- Keeps a T-shaped radio antenna on top of a drone's arm, square to the arm.
- The arm is flat and 14 mm wide. It has no holes here and may not be drilled; three 2 mm wires run along its underside.
- Antenna hub: 8 mm along the arm, 9 across, 5 high, lying on the arm.
- From the hub a 2 mm rod runs out to both sides, its axis 3.5 mm above the arm, 72 mm to each tip.
- A 1.1 mm coax leaves the hub along the arm, toward the body.
- Vibration from a motor 79 mm further out; crashes now and then.
- It must not block the radio signal.
- 200 a year.

With no holes allowed, two cable ties round the arm have to hold everything. They need flat ground, so the saddle is a 26 x 14 mm base, 2 mm thick, with a hump in the middle. The 2.5 mm ties lie 10 mm to each side of the centre, on the flats. The hump's sloped ends keep them from sliding inward.

The hump covers the hub with a pocket of 8.6 x 9.6 x 5 mm and 2.5 mm of roof. A 2.6 mm slot across it clears the rod and keeps it square to the arm, and a 1.6 mm groove below lets the coax out on one side. Everything opens downward, so the saddle drops over an antenna already in place.

PA12 is not conductive, and sintering suits so small a number.

CAD program (build123d, mm):

```python
"""Saddle. Holds a T antenna on its arm; X along the arm."""

import math
from build123d import *

ARM_W = 14
PRINT_GAP = 0.3
TEE_HUB = (8, 9, 5)
SADDLE_L = 26
SADDLE_T = 2
UP = (Align.CENTER, Align.CENTER, Align.MIN)


def outline(corners, plane=Plane.XY):
    """A face through corners (x, y, radius)."""
    points, ends = [Vector(x, y) for x, y, _ in corners], []
    with BuildLine() as line:
        for before, corner, after, (_, _, radius) in zip(points[-1:] + points, points, points[1:] + points[:1], corners):
            back, ahead = (before - corner).normalized(), (after - corner).normalized()
            setback = radius / math.tan(math.radians(back.get_angle(ahead)) / 2)
            ends.append((corner + back * setback, corner + ahead * setback))
            if radius:
                TangentArc(*ends[-1], tangent=-back)
        for (_, start), (end, _) in zip(ends, ends[1:] + ends[:1]):
            Line(start, end)
    face = Face(Wire(line.edges()))
    return plane * (face if face.normal_at().Z > 0 else -face)


def both_ends(corners):
    return corners + [(-x, y, r) for x, y, r in reversed(corners)]


with BuildPart() as saddle:
    with BuildSketch():
        RectangleRounded(SADDLE_L, ARM_W, 1)
    extrude(amount=SADDLE_T)
    hump = TEE_HUB[2] + 2.5
    extrude(outline(both_ends([(7.5, 0, 0), (5, hump, 2)]), Plane.XZ), amount=ARM_W / 2, both=True)
    Box(TEE_HUB[0] + 2 * PRINT_GAP, TEE_HUB[1] + 2 * PRINT_GAP, TEE_HUB[2], align=UP, mode=Mode.SUBTRACT)
    Box(2.6, ARM_W, TEE_HUB[2], align=UP, mode=Mode.SUBTRACT)
    with Locations((-SADDLE_L / 2, 0)):
        Box(SADDLE_L, 1.6, 1.3, align=UP, mode=Mode.SUBTRACT)  # coax

result = saddle.part
```
